Breaker and fuses of a robot lie under a round opening in its deck. Design the lid. The origin is the opening's centre, x forward, in mm.

- Opening 533 across, deck 4 thick. The lid lies flush, on frame flanges at x = −227 to −192, 77 to 125 and from 239 forward. The front one is only 76 wide, about y = 0.
- A soft sponge strip, 4 thick, goes round the lid's edge. It seals against spills when squeezed by a quarter.
- A tote tray stands 26 above the deck and covers everything behind x = 105. The lid must come out forward, with the tray in place.
- M5 nuts at (250, ±25). At the rear a tongue, welded on below, hooks under the deck.
- A closed cup, 38 inside, sits under a finger opening at x = 195.
- Rubber mats cover the lid. Someone may set a 25 kg tote on its front.

Everything that needs a tool has to sit in the front 160 or so, ahead of the tray. Two countersunk M5 and the finger hole are there; the tongue alone holds the rear. The lid is tipped up by the hole and drawn forward.

It is a plain disc, laser-cut from 4 mm 5052, as thick as the deck so that it lies flush. The alloy welds well, which the tongue needs.

The seal sets the diameter. A 4 strip squeezed to 3 asks for a gap of 3 all round, so the disc is 533 − 6 = 527.

A 25 kg tote at the front presses on the 114 span between two flanges. If only the front flange's 76 of width carries it, less 25 for the finger hole, 250 × 114 / 4 on a modulus of 136 mm³ is 52 MPa. Beside that flange the lid overhangs the one at 125 by up to 136. There 250 × 136 on 100 of width, or 267 mm³, is 127 MPa. That is the worst case, and it asks for temper H32, which yields at 160 MPa or more.

The finger hole is 25 across. It takes one finger, and leaves a lip over the 38 cup to pull on.

CAD program (build123d, mm):

```python
"""Hatch. Two screws hold it ahead of the tray and a tongue behind. It is tipped up by the finger hole and drawn out forward under the tray."""

from build123d import *

SEAM = 1.5
DECK_T = 4
HATCH_X = 325
HATCH_R = 265
HATCH_SCREWS = [(575, 25), (575, -25)]
FINGER_HOLE = (520, 25)
HATCH_GAP = 3
HATCH_PLATE_R = HATCH_R + SEAM - HATCH_GAP
CLEAR = {3: 3.4, 4: 4.5, 5: 5.5, 6: 6.6, 8: 9, 12: 13.5}
SINK = 2.24  # head of an ISO 10642 screw, in diameters
UP = (Align.CENTER, Align.CENTER, Align.MIN)
DOWN = (Align.CENTER, Align.CENTER, Align.MAX)


def holes(points, d, plane=Plane.XY, depth=None, mode=Mode.SUBTRACT):
    """Holes square to a plane: right through, or to a depth below it."""
    with Locations(*[plane.location * Pos(*p) for p in points]):
        Cylinder(d / 2, depth or 2000, align=DOWN if depth else Align.CENTER, mode=mode)


def countersunk(points, plane, d=5):
    with Locations(*[plane.location * Pos(*p) for p in points]):
        CounterSinkHole(CLEAR[d] / 2, SINK * d / 2, depth=6, counter_sink_angle=90)


HATCH_HOLES = [(x - HATCH_X, y) for x, y in HATCH_SCREWS]

with BuildPart() as hatch:
    Cylinder(HATCH_PLATE_R, DECK_T, align=UP)
    countersunk(HATCH_HOLES, Plane.XY.offset(DECK_T))
    holes([(FINGER_HOLE[0] - HATCH_X, 0)], FINGER_HOLE[1])

result = hatch.part
```
